The top cover of a driverless cart also carries the feet of a weighing rack, and comes off with the rack for service. Positions are from the centre line (x) and forward from the side covers' rear seam (y).

- The body is 540 wide and ends at y = 747 with 50 mm corner radii. Between x = ±216.5 a control panel reaches to y = 20.5.
- Threads below, M3: x ±255.8 at y = 45, 209 and 471; ±130 at 737; ±245.5 at 722.5. Nothing may stand proud there.
- At y = 165 and 667, beams below take M5 screws at x ±230 and M10 stop screws at ±190. Each foot is a bar load cell: it is screwed down at ±230 on a shim 16 mm long, and bears 390 N at ±190, over the stop.
- Cables of the scale need 8 mm holes at x ±160, y = 133 and 635.
- A lamp post 464 mm tall stands on the deck at x = 202, y = 55. Its 16 mm stub passes through, and a nut below clamps it against a plate of 88 x 76 x 4.76 mm.
- Tools of 10 kg may be laid on it.
- It should weigh under 4 kg. 30 a year.

The weight limit picks the metal. At 3.04 mm thickness, 0.39 m² of aluminium weighs 3.2 kg; steel would be over 9. I use 5052-H32 sheet, laser-cut and powder coated, without bends.

The rack's load goes from each foot through the sheet into the beam. It comes down 40 mm inward of the M5 screw, so the foot also tips about the shim's inner edge, 8 mm from the screw: 390 N x 32 / 8 pulls the screw with 1.6 kN, and the edge presses with 1.95 kN. An M5 screw holds that, and the sheet, clamped between shim and beam, is only squeezed. What bends the deck is a knock on the lamp post, which the plate below spreads, and the tools: 100 N in the middle of a field about 490 mm square, held up by rails and beams, sinks it by some 1.5 mm. The M3 heads are 1.9 mm deep, so they can be countersunk fully and still leave metal below.

The rear edge stops at y = 21, half a millimetre from the panel. Beside the panel, two ears run back to the seam and cover the rails.

Ten countersunk holes hold it. The feet's holes are 6.6 mm for M5, which leaves room to line the rack up, and 11 mm for the M10 stops, which must not touch the deck. The lamp post's hole is 16.5 mm.

The part in build123d (millimetres):

```python
"""Deck. Its two ears reach over the rails, beside the control panel, back to the seam.
Here y = 0 lies 305 forward of the seam, which is at SEAM_Y; z = 0 is the underside."""

import math
from collections import namedtuple
from build123d import *

SIDES = (-1, 1)
UP = (0, 0, 1)
DOWN = (0, 0, -1)
FORE = (0, 1, 0)
RIGHT = (1, 0, 0)
CLEAR = {3: 3.4, 4: 4.5, 5: 5.5, 6: 6.6, 8: 9, 10: 11}
SUNK_HEAD = {3: 6.72, 5: 11.2}  # ISO 10642
GAP = 0.5  # between covers
SKIN = 1.52
DECK_T = 3.04
HALF_W = 270
SEAM_Y = -305
TAIL_Y = 442
TAIL_R = 50
DECK_EDGE_Y = -284
TUBE = 25.4
FRAME_X = HALF_W - SKIN
RAIL_X = FRAME_X - TUBE / 2
DECK_ROW_Y = (-260, -96, 166)
CORNER_W = 53
CORNER_X = HALF_W - CORNER_W
TAIL_ARC = (HALF_W - TAIL_R, TAIL_Y - TAIL_R)
TAIL_BOSS_R = 36
TAIL_SCREW_X = 130
TAIL_SCREW_Y = 432
RACK_X = 190
CELL_HOLES = 40
CELL_Y = (-140, 362)
CELL_X = RACK_X + CELL_HOLES
CELL_LEADS = [(s * 160, y - 32) for y in CELL_Y for s in SIDES]
GROMMET_HOLE = 8
TOWER_AT = (202, -250)
FOOT_THREAD = 16
Drilled = namedtuple("Drilled", "at along d depth tapped sunk", defaults=(False, 0))


def at(point, z=UP, x=None):
    """The place at a point whose z axis points along z."""
    return Plane(origin=point, x_dir=x or (FORE if abs(z[0]) > 0.9 else RIGHT), z_dir=z).location


def rod(d, start, along, length, mode=Mode.ADD):
    with Locations(at(start, along)):
        Cylinder(d / 2, length, align=(Align.CENTER, Align.CENTER, Align.MIN), mode=mode)


def drill(holes):
    """Tapped holes are drawn at their major diameter."""
    for hole in holes:
        with Locations(at(hole.at, tuple(-a for a in hole.along))):
            if hole.sunk:
                CounterSinkHole(hole.d / 2, hole.sunk / 2, hole.depth, counter_sink_angle=90)
            else:
                rod(hole.d, (0, 0, 0), DOWN, hole.depth, Mode.SUBTRACT)


def outline(points, plane=Plane.XY, rounds=None):
    """A polygon; rounds gives the radius at some of its corners, by their number."""
    with BuildSketch() as sketch:
        with BuildLine():
            Polyline(*points, close=True)
        make_face()
        for corner, radius in (rounds or {}).items():
            fillet(sketch.vertices().sort_by_distance((*points[corner], 0))[0], radius)
    face = sketch.sketch.face()
    return plane * (face if face.normal_at().Z > 0 else -face)


def tail_boss(angle, side=1):
    return (side * (TAIL_ARC[0] + TAIL_BOSS_R * math.cos(math.radians(angle))), TAIL_ARC[1] + TAIL_BOSS_R * math.sin(math.radians(angle)))


DECK_SCREWS = [(s * RAIL_X, y) for s in SIDES for y in DECK_ROW_Y]
DECK_TAIL_SCREWS = [(s * TAIL_SCREW_X, TAIL_SCREW_Y) for s in SIDES] + [tail_boss(45, s) for s in SIDES]
DECK_HOLES = [Drilled((x, y, DECK_T), DOWN, CLEAR[3], DECK_T, sunk=SUNK_HEAD[3]) for x, y in DECK_SCREWS + DECK_TAIL_SCREWS]
CELLS = [(s, y) for y in CELL_Y for s in SIDES]

half = [(CORNER_X, DECK_EDGE_Y), (CORNER_X, SEAM_Y), (HALF_W, SEAM_Y), (HALF_W, TAIL_Y)]
with BuildPart() as part:
    extrude(outline(half + [(-x, y) for x, y in half[::-1]], rounds={2: 1.5, 3: TAIL_R, 4: TAIL_R, 5: 1.5}), DECK_T)
    with BuildSketch():
        with Locations(*[(s * CELL_X, y) for s, y in CELLS]):
            Circle(CLEAR[6] / 2)
        with Locations(*[(s * RACK_X, y) for s, y in CELLS]):
            Circle(CLEAR[10] / 2)  # for the overload screws
        with Locations(*CELL_LEADS):
            Circle(GROMMET_HOLE / 2)
        with Locations(TOWER_AT):
            Circle((FOOT_THREAD + GAP) / 2)
    extrude(amount=DECK_T, mode=Mode.SUBTRACT)
    drill(DECK_HOLES)

result = part.part
```
